Two of these hold a transformer's terminal board out in front of its core clamp, one at each end.

- Datum: the M10 bolt through the clamp's horizontal flange, at the flange's underside, where the bracket is fixed.
- The flange ends 29 mm in front of the bolt. Its bend into the clamp's web begins 21 mm behind.
- The board's rear face is upright and 67 mm in front. Its two M6 bolts are 69 and 87 mm below the datum, and its lower edge is 98 mm below.
- Sideways, a steel tube stands 25 mm from the bracket's centre line on one side. On the other, live 480 V bolts come within 30 mm.
- Installers push on the board with up to 200 N to front or rear, at worst all on one bracket.
- Indoors, warm. 6,000 a year.

The board hangs in front of and below the flange, so one bend is enough: a leg forward under the flange, then a leg down behind the board. The bracket is laser-cut from 8 mm S235, deburred, folded once to a 10 mm inside radius and painted.

Bending is worst at the bolt hole. The push acts 74 mm below the middle of the upper leg, so the stress is 200 × 74 / ((26 − 11) × 8² / 6) = 93 MPa, against 235 MPa yield.

A width of 26 mm leaves 12 mm to the tube and 17 mm to the live bolts. The heel reaches 18 mm behind the bolt, which steadies the joint and stops 3 mm short of the clamp's bend, so the leg lies flat. The lower leg ends flush with the board and has two 6.6 mm holes.

CAD program (CadQuery, mm):

```python
"""Board bracket. Bolted under the clamp's flange; the front is -Y.
The origin is on the bolt's axis at the underside of the upper leg, 8 mm below the brief's datum."""

import cadquery as cq

RAIL_Z = 268
RAIL_H = 50
PAD = (32, 40, 10)
MOUNT_BAR_T = 10
MOUNT_Z = RAIL_Z + RAIL_H / 2 + PAD[2]
CORE_Z = MOUNT_Z + MOUNT_BAR_T
CLAMP_H = 70
CLAMP_T = 5
FLANGE_HOLE_Y = 92
BRACKET_W = 26
BRACKET_T = 8
BRACKET_R = 10
BRACKET_HEEL = 18
BRACKET_Z = CORE_Z + CLAMP_H - CLAMP_T - BRACKET_T
BOARD_H = 40
BOARD_Y = -159
BOARD_Z = 300
BOARD_BOLT_PITCH = 18
BOARD_BOLT_Z = (BOARD_Z - BOARD_BOLT_PITCH / 2, BOARD_Z + BOARD_BOLT_PITCH / 2)
CLEAR = {6: 6.6, 10: 11}


t, y = BRACKET_T, BOARD_Y + FLANGE_HOLE_Y + BRACKET_T / 2
inner, outer = y + t / 2, y - t / 2
bottom = BOARD_Z - BOARD_H / 2 - BRACKET_Z

bracket = (
    cq.Workplane("YZ")
    .moveTo(BRACKET_HEEL, 0)
    .lineTo(inner + BRACKET_R, 0)
    .tangentArcPoint((inner, -BRACKET_R), relative=False)
    .lineTo(inner, bottom)
    .lineTo(outer, bottom)
    .lineTo(outer, -BRACKET_R)
    .tangentArcPoint((inner + BRACKET_R, t), relative=False)
    .lineTo(BRACKET_HEEL, t)
    .close()
    .extrude(BRACKET_W / 2, both=True)
    .copyWorkplane(cq.Workplane("XY"))
    .circle(CLEAR[10] / 2)
    .cutThruAll()
    .copyWorkplane(cq.Workplane("XZ"))
    .pushPoints([(0, z - BRACKET_Z) for z in BOARD_BOLT_Z])
    .circle(CLEAR[6] / 2)
    .cutThruAll()
)

result = bracket
```
